Two guide rails carry a robot along a welded box beam. One of them sets the line for everything else, and this piece gives it a true seat on the rough tube. Sideways sizes are from the rail's middle.

- The rail is 28 mm wide and 3,040 mm long, with 38 M8 screws at 80 mm pitch. They reach 11 mm below its underside.
- A separate 5.5 × 4 mm steel strip, welded on beside the rail, locates it sideways. Its inner face is at 14 mm. The rail's side is straight for only its lowest 7 mm.
- The beam is 3,196 mm long, of weldable steel with a 7 mm wall. Its flat top ends at 28 mm on the strip's side.
- After welding and straightening, the seat's line is still out by up to 0.3 mm.
- In a crash a guide block can press or lift with 20 kN.
- 100 a year.

A tube this long can't give a rail its straight line, so the accuracy goes into a bar that is welded on first and ground afterwards. It is S235 flat bar, sawn to the beam's 3,196 mm.

The seat is 32 mm wide and finished at 12 mm thick, which gives the screws their 11 mm of thread in the pad alone. The bar starts 0.5 mm thicker, enough to grind out the 0.3 mm error.

Beyond the seat a 10 mm ledge stays raw. The locating strip sits there and leaves 4.5 mm for its weld. The ledge ends 24 mm from the rail's middle, 4 mm before the tube's corner begins. Standing on the raw face, the strip rises 4.5 mm above the seat, so it meets the straight part of the rail's side.

The 38 holes are drilled and tapped only after grinding, since welding would pull them out of pitch.

CAD program (CadQuery, mm):

```python
"""Master pad. y = 0 is the middle of the seat, so the rail's middle is at y = 2; z = 0 lies on the beam."""

import cadquery as cq

BEAM_LENGTH = 3196
RAIL_WIDTH = 28
RAIL_SCREWS = (38, 80)  # count, pitch
RAIL_PAD_WIDTH, RAIL_PAD_T, PAD_STOCK = 32, 12, 0.5
MASTER_LEDGE = 10
RAIL_SCREW_D = 8
length = BEAM_LENGTH
ledge = MASTER_LEDGE
thickness = RAIL_PAD_T

start, end = -RAIL_PAD_WIDTH / 2, RAIL_PAD_WIDTH / 2
raw = thickness + PAD_STOCK
count, pitch = RAIL_SCREWS

pad = (
    cq.Workplane("YZ")
    .polyline([(start, 0), (end + ledge, 0), (end + ledge, raw), (end, raw), (end, thickness), (start, thickness)])
    .close()
    .extrude(length / 2, both=True)
    .copyWorkplane(cq.Workplane("XY", origin=(0, (RAIL_PAD_WIDTH - RAIL_WIDTH) / 2, thickness)))
    .rarray(pitch, 1, count, 1)
    .hole(RAIL_SCREW_D)
)

result = pad
```
